Where cables and air hoses cross the shoulder and elbow joints of a robot arm, they pass slantwise through a hollow cast aluminium trunnion and rub on it as the joint swings, by up to 120° each way. The trunnion's bore is 34 mm across and 11 mm long, and opens on the arm's side into a recess 43 mm across. The bundle is greased and lies loose, and would pack into about 14 mm; what protects it must stay put without blocking the bearing outside the trunnion. Two joints an arm make 2,000 pieces a year.

Hoses that slide over a cast edge wear through, so the bore gets a smooth sleeve. Acetal is slippery, isn't harmed by grease, and can be turned complete from bar.

The wall is 2 mm, which leaves a 30 mm opening. The loose bundle needs that width, because it crosses at a slant and shifts as the joint swings.

The outside is 34.08 mm, so the liner presses into the 34 mm bore and holds without screws or glue. A 38 mm flange, 3 mm thick, stops it against the floor of the recess. Through the flange the bore widens as a cone from 30 to 35 mm, so the hoses lean on a slope where they bend most.

At the other end the sleeve stands 1 mm out of the trunnion, so that the cables meet plastic before they can touch the metal edge. Its corners are chamfered 0.5 mm.

CAD program (CadQuery, mm):

```python
"""Loom liner."""

import math
import cadquery as cq

BEARING_6808_WIDTH = 7
LOOM_BORE, LINER_D, LINER_FLANGE, LINER_FLANGE_T, LINER_SEAT = 30, 34, 38, 3, 4


def broken(profile, edges, by):
    """The profile with a chamfer at each of the corners listed."""
    points = []
    for k, point in enumerate(profile):
        ends = (profile[k - 1], profile[(k + 1) % len(profile)])
        points += [tuple(p + (q - p) * by / math.dist(point, end) for p, q in zip(point, end)) for end in ends] if k in edges else [point]
    return points


LINER_LENGTH, LINER_R = LINER_FLANGE_T + LINER_SEAT + BEARING_6808_WIDTH + 1, LINER_D / 2 + 0.04
LINER = broken([(LINER_FLANGE / 2, 0), (LINER_FLANGE / 2, LINER_FLANGE_T), (LINER_R, LINER_FLANGE_T), (LINER_R, LINER_LENGTH), (LOOM_BORE / 2, LINER_LENGTH),
                (LOOM_BORE / 2, LINER_FLANGE_T), (LINER_FLANGE / 2 - 1.5, 0)], (0, 3, 4, 5, 6), 0.5)

result = cq.Workplane("XZ").polyline(LINER).close().revolve(360, (0, 0, 0), (0, 1, 0))
```
